Switch holders slide round the outside of a plastic tower and are fixed at any angle by one M3 screw. The screw needs something to pull on inside.

- The screw passes a slot 3.4 mm wide that runs all round, between the tower's rim and its cap. Both rims have an inner radius of 10.25 mm and 0.4 mm lead-ins.
- Inside, there are 8 mm of height, centred on the slot, and a central hub of 5.3 mm radius.
- The screw's tip reaches in to 6.2 mm from the axis. It is tightened to 0.2 N m, about 330 N, and the part must not turn with it.
- Two share a track and should come within 60° of each other.
- The rims are glass-filled nylon and must not creep.
- Quantity: 12,000 a year.

With 12,000 a year and one constant section, an extruded aluminium 6063-T6 bar makes sense: saw off 7.5 mm, then drill and tap.

The outer face is curved to the rims' 10.25 mm radius. It lies full against them, slides round smoothly when slack, and can't turn as the screw is tightened. At 7.5 mm high it reaches 2 mm behind each rim and still has 0.25 mm free at top and bottom.

Clear of lead-ins and rounded corners it bears on about 2 × 1.65 × 6 = 20 mm², so 330 N presses with some 17 MPa, which glass-filled nylon stands.

The inner face is 5.8 mm from the axis. That clears the hub by 0.5 mm, covers the screw's tip, and gives over 4 mm of thread for an M3. A width of 7 mm lets two blocks come within 59° of each other. A small countersink helps to start the screw.

The model, in build123d:

```python
"""Clamp block."""

from math import cos, radians, sin
from build123d import *

EDGE = 0.3
FRONT_EDGE = 0.5
TOWER_D = 23.5
TOWER_WALL = 1.5
CLAMP_IN = 5.8
CLAMP_W = 7
CLAMP_H = 7.5
CLAMP_SCREW = 3
RIM_R = TOWER_D / 2 - TOWER_WALL
OUTWARD = (Align.MIN, Align.CENTER)


def polar(r, angle):
    return r * cos(radians(angle)), r * sin(radians(angle))


def radial(r, angle, z):
    """A plane at radius r whose normal points away from the axis."""
    return Plane((*polar(r, angle), z), x_dir=(0, 0, 1), z_dir=(*polar(1, angle), 0))


def clamp_section():
    with BuildSketch() as sketch:
        Circle(RIM_R)
        with Locations((CLAMP_IN, 0)):
            Rectangle(RIM_R, CLAMP_W, align=OUTWARD, mode=Mode.INTERSECT)
        fillet(sketch.vertices(), FRONT_EDGE)
    return sketch.sketch


with BuildPart() as block:
    extrude(clamp_section(), CLAMP_H / 2, both=True)
    with Locations(radial(RIM_R, 0, 0)):
        CounterSinkHole(CLAMP_SCREW / 2, CLAMP_SCREW / 2 + EDGE, counter_sink_angle=90)

result = block.part
```
